A turntable frame is out of balance about its level axis: 6.5 N·m too light at its motor end, and 1.3 N·m too heavy on one face. Two equal weights on the motor's clamp ring must correct both. That is 40 weights a year.

The clamp ring's face is 534 mm from the level axis. It has six places for a weight, 60° apart; each is a pair of M4 threads, 12 mm deep, at radius 122 and 52 mm apart across the radius. Two places lie 30° either side of the light direction, so a weight there has a lever of 106 mm for the second error.

A turning disc inside reaches radius 99. A cover closes the space 27 mm above the face, and its wall is at radius 159 near the top of the weight. The frame turns at up to 200°/s; the place is dry.

At about 545 mm from the axis, 6.5 N·m needs 6.5 / (9.81 × 0.545) = 1.22 kg, or 0.61 kg each. Steel gets that into the space under the cover; aluminium would need nearly three times the volume.

Each weight is a milled S235 block, 36 × 100 × 22 mm, blackened. Less its holes it weighs 0.61 kg. Two of them on the places 30° either side also give 2 × 0.61 × 9.81 × 0.106 = 1.3 N·m against the second error.

The 36 mm width runs from radius 104 to 140, 5 mm clear of the turning disc. The outer corners are at radius 149, inside the cover's wall, and 5 mm stays free above.

Two M4 holes, 52 mm apart, are counterbored 11 mm deep. A 20 mm screw then has 9 mm of thread in the ring. Weight and motion load each block with about 10 N, so two screws are ample.

The part in CadQuery (millimetres):

```python
"""Trim weight."""

import cadquery as cq

CLEAR = {3: 3.4, 4: 4.5, 5: 5.5, 6: 6.6, 8: 9, 10: 11, 12: 13.5, 16: 18, 20: 22}  # ISO 273
COUNTERBORE = {4: 8, 5: 10, 6: 11, 8: 15, 10: 18, 12: 20}  # DIN 974

TRIM_WEIGHT = (36, 100, 22)
FITTING_SCREWS = [(0, -26), (0, 26)]

result = (
    cq.Workplane("XY")
    .box(*TRIM_WEIGHT, centered=(True, True, False))
    .faces(">Z")
    .workplane(origin=(0, 0, TRIM_WEIGHT[2]))
    .pushPoints(FITTING_SCREWS)
    .cboreHole(CLEAR[4], COUNTERBORE[4], TRIM_WEIGHT[2] - 11)
)
```
